The front end of a bench instrument's case needs closing, and the operator's controls need a home there. x is from the case's rear, y from the near side, z from the bench.

- The case ends at x 485, 430 mm wide and from z 7 to 121. The panel may stand out 70 mm.
- A steel skirt at x 500 offers 4.5 mm screw holes at z 69, y 70, 215 and 360.
- Controls face a seated user, tilted about 30° back from the vertical: a stick-on keypad of 240 × 62 mm with a flat tail 23 mm wide, a display showing 64 × 14 mm, and a stop button with a 12 mm threaded neck, square to the surface.
- A circuit board of 100 × 28 mm stands upright at x 528, y 165–265, z 18–46, with holes 5 mm in from its corners.
- Loads are finger pressure and a slap on the stop button.
- It is cleaned with a damp cloth.
- 400 are needed each year.

The panel combines a sloping control face, screw bosses and two end walls. One ABS moulding does all of it, open to the rear so that the tool draws straight along x.

Walls are 3 mm, and about 1.5 mm at a groove below the keypad. The end walls have 1° of draft and blend into the shell with 1.5 mm radii. The control face leans 31° and is about 90 mm long, enough for the keypad. The panel ends at x 545, 60 mm beyond the case.

Three bosses reach back to the skirt at x 500 and four shorter ones to the board at x 528. All are cored for tapping screws, so no inserts are needed.

The display window, 66 × 16 mm, and the keypad slot, 24 × 3 mm, are formed along the draw. Seen square to the slope, a window 14 mm high would hide the lowest 0.9 mm of a display centred behind the 3 mm wall; one of 16 mm shows it all, with 0.3 mm to spare at the lower edge. The 12.2 mm stop-button hole is square to the slope and would need a side core, so it is drilled in a jig afterwards.

The part in build123d (millimetres):

```python
"""Front panel."""

import math
from build123d import *

LENGTH = 485
WIDTH = 430
DECK = 121
CHASSIS_FRONT = 500
PANEL_WALL, PANEL_DRAFT, PANEL_CORNER = 3, 1, 1.5
PANEL_BROW, PANEL_NOSE, PANEL_CHIN, PANEL_HEEL = (498, 120.7), (545, 43), (545, 13), 9
PANEL_GROOVE, GROOVE_WALL = (56.5, 50.5), 3
PANEL_SCREWS = [(y, 69) for y in (70, 215, 360)]
BOARD_INSET = 5
DRIVER_SIZE = (176, 90)
PANEL_BOARD_SIZE, PANEL_BOARD_AT, PANEL_BOARD_X = (100, 28), (265, 18), 528
DRIVER_PLUGS = {name: (17 + 16 * k, 8) for k, name in enumerate(("heater", "swing", "needle", "carousel", "pump", "air", "feed", "syringe"))} | {"valve": (30, 83), "solvent": (60, 83)}
DRIVER_MIDDLE = (DRIVER_PLUGS["pump"][0] + DRIVER_PLUGS["air"][0]) // 2  # only for a larger board elsewhere in the case
UP = (0, 0, 1)
FORE = (1, 0, 0)
AFT = (-1, 0, 0)
FAR = (0, 1, 0)
NEAR = (0, -1, 0)
HANGING, STANDING = (Align.CENTER, Align.CENTER, Align.MAX), (Align.CENTER, Align.CENTER, Align.MIN)
CUT, KEEP, FLIP = Mode.SUBTRACT, Mode.INTERSECT, Rot(180, 0, 0)


def facing(point, way):
    """A place whose z points out of the work, toward the head of a screw."""
    return Plane(origin=point, z_dir=way).location


def on(way, level, points):
    """Places on the face at that level which looks that way; points give the other two coordinates."""
    k = [abs(v) for v in way].index(1)
    return [facing((*p[:k], level, *p[k:]), way) for p in points]


def board_holes(size):
    middle = [DRIVER_MIDDLE] if size == DRIVER_SIZE else []
    return [(u, v) for u in (BOARD_INSET, *middle, size[0] - BOARD_INSET) for v in (BOARD_INSET, size[1] - BOARD_INSET)]


def board_frame(x, corner):
    """A board stands upright with its parts toward the rear."""
    return Plane(origin=(x, *corner), x_dir=NEAR, z_dir=AFT).location


PANEL_BOARD_FRAME = board_frame(PANEL_BOARD_X, PANEL_BOARD_AT)
PANEL_BOARD_PLACES = [PANEL_BOARD_FRAME * Pos(*p) for p in board_holes(PANEL_BOARD_SIZE)]
SLOPE_DOWN = Vector(PANEL_NOSE[0] - PANEL_BROW[0], 0, PANEL_NOSE[1] - PANEL_BROW[1])
SLOPE = Plane(origin=Vector(PANEL_BROW[0], WIDTH / 2, PANEL_BROW[1]) + SLOPE_DOWN / 2, x_dir=FAR, z_dir=(-SLOPE_DOWN.Z, 0, SLOPE_DOWN.X)).location
DISPLAY_AT, KEYPAD_SLOT, STOP_BUTTON = (-70, 5), (-28, -22), SLOPE * Pos(175, -15)


def outline(*corners):
    """A polygon; a third number rounds that corner."""
    if sum(a[0] * b[1] - b[0] * a[1] for a, b in zip(corners, corners[1:] + corners[:1])) < 0:
        corners = corners[::-1]
    with BuildSketch() as s:
        Polygon(*[c[:2] for c in corners], align=None)
        for u, v, r in (c for c in corners if len(c) > 2 and c[2]):
            fillet(s.vertices().sort_by_distance((u, v, 0))[0], r)
    return s.sketch


def rect(u0, v0, u1, v1, r=0):
    return outline((u0, v0, r), (u1, v0, r), (u1, v1, r), (u0, v1, r))


def slab(axis, start, end, sketch, mode=Mode.ADD):
    """Extrudes a sketch along x, y or z; the sketch is drawn in the other two coordinates."""
    plane, way = {"x": (Plane.YZ.offset(start), FORE), "y": (Plane.XZ.offset(-start), FAR), "z": (Plane.XY.offset(start), UP)}[axis]
    extrude(sketch.moved(plane.location), end - start, dir=way, mode=mode)


def drill(places, d, depth, point=False):
    with Locations(*places):
        Cylinder(d / 2, depth, align=HANGING, mode=CUT)
        if point:
            with Locations((0, 0, -depth)):
                Cone(0, d / 2, 0.3 * d, align=HANGING, mode=CUT)


def tapered(places, d, high, draft=1, mode=Mode.ADD):
    """A boss or core pin that is d across at its place and narrows along z, or widens with a negative draft."""
    with Locations(*places):
        Cone(d / 2, d / 2 - high * math.tan(math.radians(draft)), high, align=STANDING, mode=mode)


def panel_body(wall):
    """The front panel's outer form, or with a wall the room inside it."""
    lean = 60 * math.tan(math.radians(PANEL_DRAFT))
    with BuildPart() as p:
        with BuildSketch() as side:
            add(outline((LENGTH - 12.7, DECK + 0.3), PANEL_BROW, PANEL_NOSE, PANEL_CHIN, (LENGTH - 15, PANEL_HEEL - 1)))
            if wall:
                offset(amount=-wall)
            for corner, r in ((PANEL_BROW, 4), (PANEL_NOSE, 5), (PANEL_CHIN, 4)):
                fillet(side.vertices().sort_by_distance((*corner, 0))[0], 2 if wall else r)
        slab("y", 0, WIDTH, side.sketch)
        slab("z", 0, DECK + 1, outline((LENGTH, wall), (LENGTH + 63, wall + lean), (LENGTH + 63, WIDTH - wall - lean), (LENGTH, WIDTH - wall)), KEEP)
        if wall:  # the end walls blend into the shell
            fillet([edge for end in (0, -1) for edge in p.faces().sort_by(Axis.Y)[end].edges() if edge.center().X > LENGTH + 1], PANEL_CORNER)
        else:  # a groove runs across, under the keypad
            (xa, za), (xb, zb) = ((PANEL_BROW[0] + (z - PANEL_BROW[1]) * SLOPE_DOWN.X / SLOPE_DOWN.Z, z) for z in PANEL_GROOVE)
            slab("y", 0, WIDTH, outline((xa, za), (xa + 0.1, za - GROOVE_WALL), (xb, zb), (xb + 2, za)), CUT)
    return p.part


def panel_openings():
    """The display's window and the slot for the keypad's tail, drafted along x."""
    with BuildPart() as p:
        for (u, v), wide, high in ((DISPLAY_AT, 66, 16), (KEYPAD_SLOT, 24, 3)):  # the leaning wall's lower inner edge would hide part of the display at 14
            middle = (SLOPE * Pos(u, v, 0)).position
            extrude(rect(-wide / 2, -high / 2, wide / 2, high / 2, 1).moved(Plane.YZ.shift_origin((0, middle.Y, middle.Z)).offset(middle.X - 12).location), 22, dir=FORE, taper=1)
    return p.part


def panel_moulding():
    with BuildPart() as bosses:
        for place, d, hole in [(q, 8.4, 3.4) for q in on(FORE, CHASSIS_FRONT, PANEL_SCREWS)] + [(q * FLIP, 5.8, 2.4) for q in PANEL_BOARD_PLACES]:
            tapered([place], d, 36, -0.5)
            tapered([place], hole, 36, 0.5, CUT)
    with BuildPart() as room:
        add(panel_body(PANEL_WALL))
        add(bosses.part, mode=CUT)
    with BuildPart() as p:
        add(panel_body(0))
        add(room.part, mode=CUT)
        add(panel_openings(), mode=CUT)
    return p.part


STOP_HOLE = 12.2

with BuildPart() as p:
    add(panel_moulding())
    drill([STOP_BUTTON], STOP_HOLE, PANEL_WALL)

result = p.part
```
